At each end of a hand-cranked axis a nut must run against something firm before the carriage reaches the end of its rail. This part is that abutment; it stands in the beam's channel, round the lead screw.

Measured from the screw's axis, in mm:

- The screw is 14 in diameter and must not touch.
- The channel's floor is 20 below the axis, its walls 15 to either side. They rise 19 above the axis on one side and 26 on the other. A carriage plate passes 35 above it.
- M5 x 12 screws come up through the 6 mm floor, 9 to either side, in a row 8 behind the face that the nut meets.
- A rubber ring, 22 x 15 x 6, is glued to that face, centred on the screw.
- At one end a 5 mm dowel is driven into the floor 20 behind the face; it must stay reachable.
- Load: 600 N along the axis, when someone leans on the crank.
- 80 a year, for both ends.

The 600 N acts 20 mm above the floor, so the part wants to tip as well as slide. A plain milled block of 6061-T6 resists both.

It is 16 mm long with its two M5 threads in the middle, so the same piece fits either end, and it stays short of the dowel. Tipping about its edge, 8 mm from the screws, pulls each with 600 x 20 / 8 / 2 = 750 N. Tightened to about 4 kN each, they keep the block seated, and friction holds 2 x 4,000 x 0.15 = 1,200 N.

The threads are 8 mm deep for the 6 mm of screw that comes through the floor.

At 29 mm wide it drops between the walls with 0.5 mm a side. A 16 mm hole clears the screw by 1 mm all round and leaves a face for the ring. The top is level with the lower wall.

CAD program (CadQuery, mm):

```python
"""Nut stop."""

import cadquery as cq

PITCH = {5: 0.8}
CORE = {5: 4.2}
SLEEVE_BORE = 16
BEAM_TOP = 19
CHANNEL_FLOOR = -20
NUT_STOP_L, NUT_STOP_W, NUT_STOP_HOLE_Y = 16, 29, (-9, 9)  # in the channel, where the nuts end the travel


def tapped(m, depth):
    """The cutter for a blind tapped hole that goes up from the origin."""
    core_depth = depth + 2 * PITCH[m]
    return (
        cq.Workplane("XZ")
        .polyline([
            (0, 0),
            (m / 2, 0),
            (m / 2, depth),
            (CORE[m] / 2, depth),
            (CORE[m] / 2, core_depth),
            (0, core_depth + 0.3 * CORE[m]),
        ])
        .close()
        .revolve(360, (0, 0, 0), (0, 1, 0))
    )


def make_nut_stop():
    stop = (
        cq.Workplane("XY", origin=(0, 0, CHANNEL_FLOOR))
        .box(NUT_STOP_L, NUT_STOP_W, BEAM_TOP - CHANNEL_FLOOR, centered=(True, True, False))
    )
    stop = stop.cut(cq.Workplane("YZ").circle(SLEEVE_BORE / 2).extrude(NUT_STOP_L, both=True))
    for y in NUT_STOP_HOLE_Y:
        stop = stop.cut(tapped(5, 8).translate((0, y, CHANNEL_FLOOR)))
    return stop


result = make_nut_stop()
```
